This is the hinge pin of a robot finger's knuckle. Technicians must be able to take it out with a hex key, without a press.
- The finger's fork has 3.0 mm holes in two ears. Their outer faces are sunk for screw heads, and the floors of those seats are 12.9 mm apart; the ears' inner faces are 10.8 mm apart.
- Between the ears are two bronze bushes of 3.0 mm bore, and between those a bronze gear of 3.0 mm bore that turns on the pin.
- M1.6 screws, 3 mm long under heads of 5 × 0.5 mm, are to be used at the ends.
- Load: up to 600 N across the pin, shared by the two ears.
- It swings 81° some hundred thousand times, greased.
- Four per hand, so 4,000 a year.

Removal by hex key rules out a press fit or a riveted end. The pin is a plain barrel with an M1.6 thread in each end, and the screws' heads keep it in the fork. At 12.9 mm it ends level with the floors of the seats, so the heads lie flat.

A diameter of 2.97 mm slides through ears, bushes and gear alike. The threads weaken the ends just where the ears load them: there the ring between 2.97 and 1.6 mm has 4.9 mm², so 600 N gives 600 / (2 × 4.9) = 61 MPa in shear, which is low for hardened steel.

I turn it from 420 stainless, harden it and grind it, because bronze turns on it for the life of the finger. The threads are 3.6 mm deep for the 3 mm screws, and the middle stays solid. Small tapers at both ends help it through the bushes.

The part in CadQuery (millimetres):

```python
"""Knuckle pin."""

import cadquery as cq

PIN_D = 3
PIN_PLAY = 0.03
PIVOT_SCREW_D = 1.6
PIN_THREAD = 3.6
KNUCKLE_PIN = 12.9
TAP_DRILL = {1.6: 1.25, 2: 1.6, 2.5: 2.05, 3: 2.5}

length = KNUCKLE_PIN

r, h = (PIN_D - PIN_PLAY) / 2, length / 2
pin = (
    cq.Workplane("XZ")
    .polyline([(0, -h), (r - 0.1, -h), (r, 0.3 - h), (r, h - 0.3), (r - 0.1, h), (0, h)])
    .close()
    .revolve(360, (0, 0, 0), (0, 1, 0))
)
for end in ("<Z", ">Z"):
    pin = (
        pin.faces(end)
        .workplane(origin=(0, 0, 0))
        .cboreHole(TAP_DRILL[PIVOT_SCREW_D], PIVOT_SCREW_D, PIN_THREAD, PIN_THREAD + 0.9)
    )

result = pin
```
